A small camera quadcopter carries each motor on its own arm, and pilots replace arms after crashes. One shape must fit all four corners; 1,200 are needed a year. Distances run along the arm from the craft's middle.

- The root is clamped between two flat plates. The upper plate ends at 21 mm, the lower at 19.6 mm. Two M2 screws pass at 8.5 and 16 mm.
- Front and rear arms on one side stand 76 degrees apart, and their roots should support each other.
- Motor axis at 66.6 mm, with four M2 screws on a 9 mm circle, at 45 degrees to the arm. They are 6 mm long, enter from below and may go at most 3 mm into the motor. Two bear on the arm itself; the other two also hold a plastic foot under the tip, through steel sleeves 1 mm long.
- The motor's shaft and a 4 mm clip reach 1.4 mm below its mounting face.
- Three motor leads lie along the top.
- A crash puts 100 N upward at the motor axis and must leave no bend.
- Every gram counts.

The crash load decides this part: 100 N, 45.6 mm beyond the upper plate's edge, is 4,560 N mm. I mill the arm from 7075-T6 plate, 4 mm thick, 8 mm wide along the beam and 11 mm at the root.

A pocket 3.2 mm deep in the underside saves about 1.1 g and leaves the top flat for the leads. It is narrowest near the root, where bending is greatest. The worst section there sees 100 x 38 / 14.9 = 255 MPa, against a yield of about 500.

Under the motor the arm is thinned to 3 mm, so a 6 mm screw that bears on the arm enters the motor by exactly 3 mm, and one that bears on a sleeve by 2 mm. A 4.8 mm hole clears the clip. The root is cut at 38 degrees on both sides, half the angle between neighbours, which leaves 0.1 mm between them. The outline is symmetrical, so one arm fits every corner.

The part in CadQuery (millimetres):

```python
"""Arm. The roots of a front and a rear arm bear on each other."""

from math import atan2, cos, degrees, hypot, radians, sin, tan
import cadquery as cq

M2_CLEAR = 2.2
MOTOR_X, MOTOR_Y = 41, 52.5
ARM_L, ARM_ANGLE = hypot(MOTOR_X, MOTOR_Y), degrees(atan2(MOTOR_Y, MOTOR_X))
ARM_T = 4
ARM_W, ARM_ROOT_W, ARM_NECK_W, ARM_ROOT_GAP = 8, 11, 6.6, 0.05
ARM_SCREWS, ARM_ROOT_END = (8.5, 16), 4.5  # along the arm
SKIN, TIP_T, TIP_FROM = 0.8, 3, 58  # what the pockets in the undersides leave; the motor's pad and where it begins
MOTOR_PCD, CLIP_RELIEF = 9, 4.8  # 4 x M2 on 9, the mount of 14xx motors
ARM_TIP = [(-7, 3.3, 6), (-3.6, 6.8, 3), (3.4, 6.8, 3), (10.3, 2.6, 1.5)]
ARM_POCKET = [(56.5, 2.1, 1.5), (44, 2.5, 10), (34, 1.8, 10), (27, 1.4, 1.3)]  # narrow where the arm is bent most


def whole(half):
    """A half outline and its mirror image about the x axis."""
    return half + [(x, -y, r) for x, y, r in reversed(half) if y]


def profile(corners):
    """The outline of straight lines whose corners (x, y, radius) are rounded."""
    arcs = []
    for before, (x, y, r), after in zip(corners[-1:] + corners[:-1], corners, corners[1:] + corners[:1]):
        corner = cq.Vector(x, y)
        back, on = (cq.Vector(*before[:2]) - corner).normalized(), (cq.Vector(*after[:2]) - corner).normalized()
        half = back.getAngle(on) / 2
        points = (
            corner + back * (r / tan(half)),
            corner + (back + on).normalized() * (r / sin(half) - r),
            corner + on * (r / tan(half)),
        )
        arcs.append([(p.x, p.y) for p in points])
    outline = cq.Workplane("XY").moveTo(*arcs[-1][2])
    for start, middle, end in arcs:
        outline = outline.lineTo(*start).threePointArc(middle, end)
    return outline.close()


def polar(radius, angle):
    return radius * cos(radians(angle)), radius * sin(radians(angle))


MOTOR_HOLES = [polar(MOTOR_PCD / 2, a) for a in (45, 135, 225, 315)]


def arm_pockets():
    """Outline and depth of each cut in the underside."""
    return [(profile(whole(ARM_POCKET)), ARM_T - SKIN), (profile(whole([(ARM_L + 11, 7.5, 2.5), (TIP_FROM, 7.5, 2.5)])), ARM_T - TIP_T)]


tip = [(ARM_L + x, y, r) for x, y, r in ARM_TIP]
side = [(13, ARM_ROOT_W / 2, 10), (23, ARM_W / 2, 20), (43, ARM_W / 2, 30), (54, ARM_NECK_W / 2, 20), *tip]
abeam = radians(90 - ARM_ANGLE)
gap = ARM_ROOT_GAP / cos(abeam)
root = [(ARM_ROOT_END, ARM_ROOT_END * tan(abeam) - gap, 0.5), ((ARM_ROOT_W / 2 + gap) / tan(abeam), ARM_ROOT_W / 2, 0.5)]
arm = (
    profile(whole(root + side))
    .pushPoints([(x, 0) for x in ARM_SCREWS] + [(ARM_L + x, y) for x, y in MOTOR_HOLES])
    .circle(M2_CLEAR / 2)
    .pushPoints([(ARM_L, 0)])
    .circle(CLIP_RELIEF / 2)
    .extrude(ARM_T)
)
for outline, depth in arm_pockets():
    arm = arm.cut(outline.extrude(depth))

result = arm
```
